Joins a robot's upper arm to its rolling forearm and rides on the arm, so weight counts. 300 a year; dusty shop.

Datum: elbow axis Y, x forward, z up, mm.
- Elbow reducer: seat y 16 facing +Y, case 124, flange 145, sixteen M6 on 135. Peak 410 N m.
- Its motor: face y −28, pilot 80, four M6 on 100.
- Upper arm: its hub, 162 across, turns at y 49; a 20 mm fillet joins it to the arm, which starts at y 90.
- Stop block beside the reducer toward −z: tongue 14 wide, tip at radius 82; 11 kN at radius 68.
- Roll axis along x at y 0, z −190. Drive plate at x 50: pilot 150, M6 at y ±68, z ±62 from that axis. Bearing and seal, 115 across, at x 346, 23 deep.
- Inside: coiled leads to radius 65, x 100 to 145.
- Hand access from +Y at x 170.
- Conduit bracket: M4 at x ±17, y 2, z 96.
- Harness clip: M6 at x −86, y −14, z 6, facing −x.

Two crossing drives have to be held in one stiff, light, hollow body. I cast it in A356 in sand with cores: a die for these crossing hollows would not pay at 300 a year. Bearing and reducer seats are then bored.

The elbow drive sits in a round cowl, open toward its motor. A hollow neck runs from it down into a forearm block about 178 mm wide, with coves of 6 mm radius where the two meet.

Forward of the block the body is a cone, 172 mm at the root and 130 at the mouth. Its 6 mm wall leaves 80 mm of radius at the root for the coiled leads. At the mouth, 7.5 mm stands round the 115 mm bearing.

A 14.1 mm notch in the reducer's shroud, on the side toward the neck, keys the stop block, so its screws don't take the blow alone. The cone's far side has a 90 × 48 mm hand hole with a milled pad round it. The cowl's far face is at y 48, 1 mm from the upper arm's hub. Neck and block reach on to y 89, but at least 4 mm outside the hub and short of the arm. The neck slopes outward to clear the arm's fillet too: at y 70, where the fillet starts, it is already 9 mm off the hub, and there the fillet only begins at y 86.

The part in build123d (millimetres):

```python
"""Elbow housing."""

import math
from functools import cache
from typing import NamedTuple
from build123d import *

class Holes(NamedTuple):
    """Like holes that start in a plane and run against its normal."""
    plane: Plane
    points: list
    d: float
    depth: float
    kind: str = "through"  # through, blind, tap, tap through or ream
    head: tuple = ()  # counterbore or spot face: diameter, depth below the plane
    sink: float = 0  # diameter of a 90 degree countersink
    drill: float = 0  # length of a tap drill that breaks out behind its thread
    fine: float = 0  # pitch, if not coarse

    @property
    def pitch(self):
        return self.fine or PITCH[self.d]

    @property
    def core(self):
        return round(self.d - self.pitch + 0.001, 1)

    @property
    def drilled(self):
        return self.drill or self.depth + (3 * self.pitch if self.kind == "tap" else 0)

    def places(self, lift=0):
        """Where the screws' heads bear."""
        drop = self.head[1] if self.head else 0
        return [self.plane.location * Pos(x, y, lift - drop) for x, y in self.points]


class Seat(NamedTuple):
    """Faces and bores about one axis, cut from the side that the plane looks to."""
    plane: Plane
    steps: list  # diameter, depth below the plane, lead-in chamfer of a fit


class Motor(NamedTuple):
    frame: float
    notch: float  # corner relief for the flange screws
    flange: float
    length: float
    cap: float  # encoder cover, square
    cap_length: float
    pilot: float
    pilot_length: float
    circle: float
    screw: int
    shaft: float
    shaft_length: float
    key: float  # width of the key; 0: a plain shaft, for a clamp hub
    end_screw: int
    power_at: float  # power socket, behind the flange face
    ribs: int


class Cycloid(NamedTuple):
    """Two-stage cycloidal reducer; lengths run from the seat of its flange toward the output."""
    case: float
    flange: float
    flange_t: float
    rear: float
    front: float
    hub: float
    length: float
    case_circle: float
    case_screw: int
    hub_circle: float
    hub_screws: int
    gear: float
    gap: float  # motor face to seat
    ratio: int


def ring(circle, count, start=0):
    return [(circle / 2 * cos(start + 360 * k / count), circle / 2 * sin(start + 360 * k / count)) for k in range(count)]


def corners(x, y):
    return [(x, y), (-x, y), (-x, -y), (x, -y)]


def facing(origin, normal, x_dir=(1, 0, 0)):
    return Plane(origin=origin, x_dir=x_dir, z_dir=normal)


def flip(plane):
    return facing(plane.origin, -plane.z_dir, plane.x_dir)


def radial(plane, angle, r, z):
    """The plane that touches a cylinder about the given plane's normal."""
    return facing(plane.from_local_coords((r * cos(angle), r * sin(angle), z)), plane.x_dir * cos(angle) + plane.y_dir * sin(angle), plane.z_dir)


def sin(a):
    return math.sin(math.radians(a))


def cos(a):
    return math.cos(math.radians(a))


def tan(a):
    return math.tan(math.radians(a))


PITCH = {3: 0.5, 4: 0.7, 5: 0.8, 6: 1, 8: 1.25, 10: 1.5, 12: 1.75}
CLEAR = {3: 3.4, 4: 4.5, 5: 5.5, 6: 6.6, 8: 9, 10: 11}
TIGHT = 0.02  # off the hole of a dowel or a bearing, on the journal of a bearing; rings in aluminium also take retaining compound
LEAD = 0.5  # lead-in chamfer
GLAND_DEPTH = 1.6  # of an O-ring's groove
STOCK = 2.5  # machining stock on castings
DRAFT = 1.2
SHEET = 2
CENTRE = [(0, 0)]
UP = (0, 0, 1)
FAR, NEAR = (0, 1, 0), (0, -1, 0)
AHEAD, BACK = (1, 0, 0), (-1, 0, 0)
ELBOW_OFFSET = 190
MOTOR_90 = Motor(86, 15, 10, 138, 56, 40, 80, 3, 100, 6, 16, 35, 5, 5, 94, 11)
RV_20 = Cycloid(124, 145, 16, 16, 34, 104, 42, 135, 6, 76, 6, 28, 44, 105)
CASE_START = 360 / 32
BEARING_6818 = (90, 115, 13)
ROLL_SEAL = (95, 115, 8)


def case_holes(rv, plane):
    """Sixteen threads for a reducer's case."""
    return Holes(plane, ring(rv.case_circle, 16, CASE_START), rv.case_screw, round(2.7 * rv.case_screw), "tap")


def motor_holes(motor, plane, depth):
    return Holes(plane, ring(motor.circle, 4, 45), motor.screw, depth, "tap")


def motor_seat(motor, plane, face, depth):
    """Flange face, O-ring recess and pilot bore."""
    return Seat(plane, [(face, 0, 0), (motor.pilot + 5.2, GLAND_DEPTH, 0), (motor.pilot, depth, 0.3)])


def grease_ports(plane, spots, depth, head=(14, 0)):
    """M8x1 for a nipple or a plug, which seal on their taper threads; on a spot face or as cast."""
    return Holes(plane, spots, 8, 10, "tap", head, drill=depth, fine=1) if depth > 10 else Holes(plane, spots, 8, depth, "tap through", head, fine=1)


def zero_mark(plane):
    """One of two witness holes that stand side by side across a joint when it is mastered."""
    return Holes(plane, CENTRE, 3, 2, "blind")


class Stop(NamedTuple):
    """A block under two case screws, keyed by its tongue in a notch of the shroud, and the link's groove that its nose runs in, with a long buffer in each end."""
    r_in: float
    r_out: float
    high: float
    tongue: tuple  # width, height, radius of its tip
    foot: float  # thickness under the screws' heads
    nose: float  # half angle
    groove: float
    groove_deep: float
    buffer: float  # width
    buffer_angle: float
    half_angle: float = 20
    at: float = 90

    @property
    def r(self):
        return (self.r_in + self.r_out) / 2


ELBOW_STOP = Stop(62.5, 73.5, 46, (14, 15.5, 82), 14.5, 6.5, 12.5, 30, 10.5, 28.5)
TOP_HUB = 162
TOP_FACE = 49
J3 = facing((0, 16, 0), FAR)
COWL_NEAR, COWL_FAR, COWL_NEAR_D, COWL_FAR_D, COWL_RISE, COWL_WALL = -86, TOP_FACE - 1, 156, 168, 14, 7
COWL_NOTCH_HALF, COWL_NOTCH, COWL_LIP = 36, 10, 72
SHROUD_20 = 148
BOX4_HALF, BOX4_REAR, BOX4_FRONT, BOX4_CHAMFER = 88, 50, 100, 21
CONE_ROOT, CONE_MOUTH, CONE_END, CONE_WALL, NECK_BLEND = 172, 130, 346, 6, 62
BLOCK_SCALE = 1.01  # of the block's outline to the motor plate's
NECK_COVE, NECK_COVE_X = 6, BOX4_REAR + 3  # the neck's back and its near wall run into the block in coves: their radius, and the rear one's floor
MOUTH_LENGTH = 30
SADDLE_Y, SADDLE_LENGTH, SADDLE_WIDE, SADDLE_TOP = 12, 90, 34, 96
PLATE_PILOT = 150
J4 = facing((0, 0, -ELBOW_OFFSET), AHEAD, FAR)  # z along the forearm, x across, y toward the elbow axis
J3_MOTOR = flip(J3.offset(-RV_20.gap))
J3_SEAT = Seat(J3.offset(COWL_FAR - J3.origin.Y), [(TOP_HUB + 8, 0, 0), (SHROUD_20, COWL_FAR - J3.origin.Y, 0), (RV_20.case, COWL_FAR - J3.origin.Y + RV_20.rear + 1, LEAD)])
J3_PAD, J3_PAD_HIGH = 90, 2  # under the motor
J3_MOTOR_SEAT = motor_seat(MOTOR_90, J3_MOTOR, J3_PAD, 22)
J3_CASE = case_holes(RV_20, J3)
J3_MOTOR_HOLES = motor_holes(MOTOR_90, J3_MOTOR, 12)
J3_DRIFT_HOLES = Holes(J3_MOTOR.offset(-J3_PAD_HIGH), ring(RV_20.case_circle, 16)[1:8:2], 5, RV_20.gap - J3_PAD_HIGH)  # to drive the reducer off its seat
J3_GREASE = grease_ports(J3_DRIFT_HOLES.plane, ring(106, 4, 180), 20, ())  # a nipple, and a vent for each attitude; they also hold the casting on the mill
REAR_SEAT = Seat(flip(J4.offset(BOX4_REAR)), [(PLATE_PILOT, 12, LEAD)])
MOUTH_DEPTH = ROLL_SEAL[2] + 2 + BEARING_6818[2]  # to the bearing's shoulder
MOUTH_SEAT = Seat(J4.offset(CONE_END), [(CONE_MOUTH + 30, 0, 0), (BEARING_6818[1] - TIGHT, MOUTH_DEPTH, 1)])
HATCH = facing((170, 86, -ELBOW_OFFSET - 8), FAR)  # a hand hole in the cone's far side, to the wrist motors' plugs
HATCH_OPENING, HATCH_OUTLINE = (45, 24, 12), (55, 34, 12)  # half length, half width, corner
HATCH_HOLES = Holes(HATCH.offset(SHEET), corners(46.5, 26.5), CLEAR[4], SHEET)
HATCH_THREADS = Holes(HATCH, HATCH_HOLES.points, 4, 8, "tap")
ELBOW_HOUSING_MARKS = [zero_mark(facing((-COWL_FAR_D / 2, COWL_FAR - 5, 0), BACK, UP)), zero_mark(radial(J4, 0, CONE_MOUTH / 2 + 0.6, CONE_END - 5))]
PLATE_SPOTS = corners(68, 62)
PLATE_THREADS = Holes(REAR_SEAT.plane, PLATE_SPOTS, 6, 15, "tap")
BRACKET_FOOT = 14
BRACKET_Y = 9
BRACKET_SPOTS = [(s * 17, BRACKET_Y - BRACKET_FOOT / 2) for s in (1, -1)]
SADDLE_THREADS = Holes(facing((0, 0, SADDLE_TOP), UP), BRACKET_SPOTS, 4, 12, "tap")
COWL_CLIP_THREAD = Holes(facing((-86, -14, 6), BACK, NEAR), CENTRE, 6, 12, "tap")  # on a boss; its clip takes the harness's pull before the plugs
SUB = Mode.SUBTRACT


def segments(points):
    """The sides of a closed outline as (start, end, radius): 0 for a line, positive for a left turn.
    A point is (x, y), (x, y, corner radius) or (x, y, -chamfer)."""
    nodes = []
    for k, point in enumerate(points):
        here, size = Vector(point[:2]), point[2] if len(point) > 2 else 0
        back, on = ((Vector(p[:2]) - here).normalized() for p in (points[k - 1], points[(k + 1) % len(points)]))
        run = size / tan(back.get_angle(on) / 2) if size > 0 else -size
        nodes.append((here + back * run, here + on * run, math.copysign(max(size, 0), on.cross(back).Z)))
    sides = [side for node, after in zip(nodes, nodes[1:] + nodes[:1]) for side in (node, (node[1], after[0], 0))]
    return [((a.X, a.Y), (b.X, b.Y), r) for a, b, r in sides if (a - b).length > 1e-6]


def outline(points, plane=Plane.XY):
    with BuildSketch(plane) as sketch:
        with BuildLine():
            for start, end, r in segments(points):
                RadiusArc(start, end, -r) if r else Line(start, end)
        make_face()
    return sketch.sketch


def oblong(x0, x1, y0, y1, r=0):
    return [(x0, y0, r), (x1, y0, r), (x1, y1, r), (x0, y1, r)]


def centred(half_x, half_y, r=0):
    return oblong(-half_x, half_x, -half_y, half_y, r)


def square(side, r=0):
    return centred(side / 2, side / 2, r)


def prism(points, plane, low, high, mode=Mode.ADD, taper=0):
    return extrude(outline(points, plane.offset(low)), high - low, dir=plane.z_dir, taper=taper, mode=mode)


def turn(profile, plane=Plane.XY, mode=Mode.ADD):
    """Revolves (radius, height) points about the plane's normal."""
    return revolve(outline(profile, facing(plane.origin, -plane.y_dir, plane.x_dir)), Axis(plane.origin, plane.z_dir), mode=mode)


def blend(part, radius):
    """Rounds the seam that the last feature made."""
    fillet(sorted(part.edges(Select.NEW), key=lambda edge: [round(v, 2) for v in edge.center()]), radius)


def hole_profile(holes, above):
    r, drop = holes.d / 2, holes.head[1] if holes.head else 0
    end = holes.depth + (1.5 if holes.kind in ("through", "tap through") else 0)
    if holes.head:
        mouth = [(holes.head[0] / 2, above), (holes.head[0] / 2, -drop), (r, -drop)]
    elif holes.sink:
        mouth = [(holes.sink / 2, above), (holes.sink / 2, 0), (r, r - holes.sink / 2)]
    else:
        mouth = [(r, above)]
    foot = [(holes.core / 2, -end), (holes.core / 2, -holes.drilled), (0, -holes.drilled)] if holes.kind == "tap" else [(0, -end)]
    return [(0, above), *mouth, (r, -end), *foot]


def drill(*patterns, above=STOCK + 1):
    for holes in patterns:
        with BuildPart() as tool:
            turn(hole_profile(holes, above))
        with Locations(*[holes.plane.location * Pos(x, y) for x, y in holes.points]):
            add(tool.part, mode=SUB)


def bore(*seats, above=STOCK + 1):
    for seat in seats:
        profile, top = [(0, above)], None
        for d, depth, lead in seat.steps:
            if top is None:
                profile += [(d / 2 + lead, above)] + [(d / 2 + lead, 0), (d / 2, -lead)] * bool(lead)
            else:
                profile += [(d / 2, -top, -lead)]
            profile, top = profile + [(d / 2, -depth)], depth
        turn(profile + [(0, -top)], seat.plane, SUB)


SIDE = facing((0, 0, 0), NEAR)  # x along x, y up
END = facing((0, 0, 0), AHEAD, FAR)  # x across, y up


def stop_plane(stop, plane):
    """The block's foot, with x along its tongue."""
    return facing(plane.origin, plane.z_dir, plane.x_dir * cos(stop.at) + plane.y_dir * sin(stop.at))


def notch_outline(stop):
    half = stop.tongue[0] / 2 + 0.05
    return oblong(stop.r_out - 8, stop.tongue[2] + 14, -half, half, 6)


def stop_notch(stop, plane):
    prism(notch_outline(stop), stop_plane(stop, plane), 0, stop.high, SUB)


BLOCK_ROOF = BOX4_HALF - ELBOW_OFFSET
PLATE_OUTLINE = [(-BOX4_HALF, -BOX4_HALF, 6), (BOX4_HALF, -BOX4_HALF, 6), (BOX4_HALF, BOX4_HALF - BOX4_CHAMFER, 6), (BOX4_HALF - BOX4_CHAMFER, BOX4_HALF, 6),
                 (BOX4_CHAMFER - BOX4_HALF, BOX4_HALF, 6), (-BOX4_HALF, BOX4_HALF - BOX4_CHAMFER, 6)]
CONE_ROOM = [(0, BOX4_REAR - STOCK - 1), (PLATE_PILOT / 2 - STOCK, BOX4_REAR - STOCK - 1), (PLATE_PILOT / 2 - STOCK, BOX4_REAR + 9), (CONE_ROOT / 2 - CONE_WALL, BOX4_REAR + 16, 6), (CONE_ROOT / 2 - CONE_WALL, BOX4_FRONT),
             (CONE_MOUTH / 2 - CONE_WALL + 3, CONE_END - MOUTH_LENGTH - 6, 4), (BEARING_6818[1] / 2 - STOCK, CONE_END - MOUTH_LENGTH + 2), (BEARING_6818[1] / 2 - STOCK, CONE_END + STOCK + 1), (0, CONE_END + STOCK + 1)]


def cowl_outline(y):
    """A circle about the elbow axis that runs down into the neck; it shrinks and rises toward the motor."""
    share = (COWL_FAR - y) / (COWL_FAR - COWL_NEAR)
    r, rise = COWL_FAR_D / 2 - share * (COWL_FAR_D - COWL_NEAR_D) / 2, share * COWL_RISE
    feet = [(BOX4_FRONT - 0.5, BLOCK_ROOF - 4), (BOX4_REAR + 2, BLOCK_ROOF + 2)]
    touch = [math.degrees(math.atan2(z - rise, x) + way * math.acos(r / math.hypot(x, z - rise))) for (x, z), way in zip(feet, (1, -1))]
    with BuildSketch(SIDE.offset(-y)) as sketch:
        with BuildLine():
            crown = CenterArc((0, rise), r, touch[0], touch[1] + 360 - touch[0])
            Polyline(crown @ 1, feet[1], (feet[1][0], BLOCK_ROOF - 24), (feet[0][0], BLOCK_ROOF - 24), feet[0], crown @ 0)
        make_face()
    return sketch.sketch


def neck_room():
    """The neck is hollow, and open to the cone."""
    with BuildPart() as part:
        prism([(BOX4_REAR + 14, -140), (BOX4_FRONT - 9, -140), (BOX4_FRONT - 9, -100), (80, -28, 2), (64, -54, 40), (34, -78, 3), (BOX4_REAR + 14, -83, 12)], SIDE, -COWL_FAR + 8, 41)
        prism([(30, -140), (70, -140), (70, -98), (52, -72, 4), (30, -72)], END, BOX4_REAR + 16, BOX4_FRONT - 16)
    return part.part


@cache
def elbow_casting():
    inner, floor = COWL_NEAR_D / 2 - COWL_WALL, -J3_MOTOR.origin.Y - J3_PAD_HIGH
    near, far, roof, span = -floor - 24, COWL_FAR + STOCK, BOX4_HALF * BLOCK_SCALE - ELBOW_OFFSET, 2 * NECK_COVE
    with BuildPart() as part:
        # cowl and neck, from the elbow axis down to the forearm
        loft([cowl_outline(y) for y in (COWL_NEAR, BOX4_HALF)], ruled=True)
        prism([(COWL_NEAR - 5, 100), (COWL_FAR + STOCK, 100), (COWL_FAR + STOCK, -20, 30), (82, BLOCK_ROOF + 4, 12), (82, BLOCK_ROOF - 30), (COWL_NEAR - 5, BLOCK_ROOF - 30)], END, -90, 110, Mode.INTERSECT)
        prism([(-100, 100), (110, 100), (110, -30), (82, -30), (BOX4_REAR + 4, -78), (BOX4_REAR + 4, -130), (-100, -130)], SIDE, -100, -COWL_FAR - STOCK, SUB)
        prism(oblong(-SADDLE_LENGTH / 2, SADDLE_LENGTH / 2, SADDLE_Y - SADDLE_WIDE / 2, SADDLE_Y + SADDLE_WIDE / 2, 10), Plane.XY, 60, SADDLE_TOP)
        blend(part, 3)
        turn([(0, -7), (9, -7), (8, 0), (0, 0)], COWL_CLIP_THREAD.plane)
        # the cowl is open to the motor, and cut back below it
        for y, rise in ((floor, COWL_RISE - 4), (1 - COWL_NEAR, COWL_RISE)):
            with BuildSketch(SIDE.offset(y)), Locations((0, rise)):
                Circle(inner)
        loft(mode=SUB)
        prism([(0, COWL_RISE), (inner - 0.5, COWL_RISE), (inner + 8, -58, 20), (BOX4_REAR, BLOCK_ROOF), (BOX4_REAR, -130), (-100, -130), (-100, -28), (0, -28)], SIDE, COWL_LIP, 100, SUB)
        prism([(-10, -64), (30, -58, 70), (inner + 4, -34), (BOX4_FRONT - 8, BLOCK_ROOF - 30), (-60, BLOCK_ROOF - 30), (-60, -64)], SIDE, -near, 100, SUB)
        prism(oblong(-COWL_NOTCH_HALF, COWL_NOTCH_HALF, 50, 100), SIDE, -COWL_NEAR - COWL_NOTCH, 100, SUB)
        prism(square(J3_PAD, 12), J3_MOTOR, -J3_PAD_HIGH - 1, STOCK)
        # forearm block and cone
        with BuildPart(mode=Mode.PRIVATE) as block:
            turn([(0, BOX4_REAR - STOCK), (130, BOX4_REAR - STOCK), (130, BOX4_FRONT - 16), (108, BOX4_FRONT, 24), (CONE_ROOT / 2, BOX4_FRONT, 10), (CONE_MOUTH / 2, CONE_END + STOCK), (0, CONE_END + STOCK)], J4)
            sides = prism([(x * BLOCK_SCALE, y * BLOCK_SCALE, 8) for x, y, _ in PLATE_OUTLINE], J4, 0, CONE_END + 10, Mode.PRIVATE)
            add(sides + prism(oblong(-NECK_BLEND, NECK_BLEND, 0, 125), J4, BOX4_FRONT - 7, CONE_END, Mode.PRIVATE), mode=Mode.INTERSECT)  # the cone's root blends on up the neck
        add(block.part)
        prism([(near, roof, NECK_COVE), (near, roof + span), (far, roof + span), (far, BLOCK_ROOF), (near - span, BLOCK_ROOF), (near - span, roof)], END, BOX4_REAR - STOCK, BOX4_FRONT - 8)
        prism([(0, roof), (NECK_COVE_X, roof, NECK_COVE), (NECK_COVE_X, roof + span, NECK_COVE), (0, roof + span)], SIDE, -BOX4_HALF, BOX4_HALF, SUB)
        prism(centred(*HATCH_OUTLINE), HATCH, -26, STOCK, taper=DRAFT)
        turn(CONE_ROOM, J4, SUB)
        prism(centred(*HATCH_OPENING), HATCH, -30, STOCK + 1, SUB)
        add(neck_room(), mode=SUB)
        turn([(0, 40), (RV_20.case / 2 - STOCK, 40), (RV_20.case / 2 - STOCK, -RV_20.rear - 8, 3), (MOTOR_90.pilot / 2 + 2, -RV_20.rear - 8),
              (MOTOR_90.pilot / 2 - STOCK, -RV_20.rear - 10), (MOTOR_90.pilot / 2 - STOCK, -50), (0, -50)], J3, SUB)
    return part.part


with BuildPart() as part:
    add(elbow_casting())
    prism(oblong(-100, 100, -100, BOX4_HALF + 2), J4, BOX4_REAR - 10, BOX4_REAR, SUB)
    prism(square(J3_PAD + 1, 10), J3_MOTOR, 0, STOCK + 1, SUB)
    prism(centred(*HATCH_OUTLINE), HATCH, 0, STOCK + 1, SUB)
    bore(J3_SEAT, above=40)
    bore(J3_MOTOR_SEAT, REAR_SEAT, MOUTH_SEAT)
    stop_notch(ELBOW_STOP, J3.offset(RV_20.flange_t))
    drill(J3_CASE, J3_MOTOR_HOLES, J3_DRIFT_HOLES, J3_GREASE, PLATE_THREADS, SADDLE_THREADS, HATCH_THREADS, COWL_CLIP_THREAD, *ELBOW_HOUSING_MARKS)

result = part.part
```
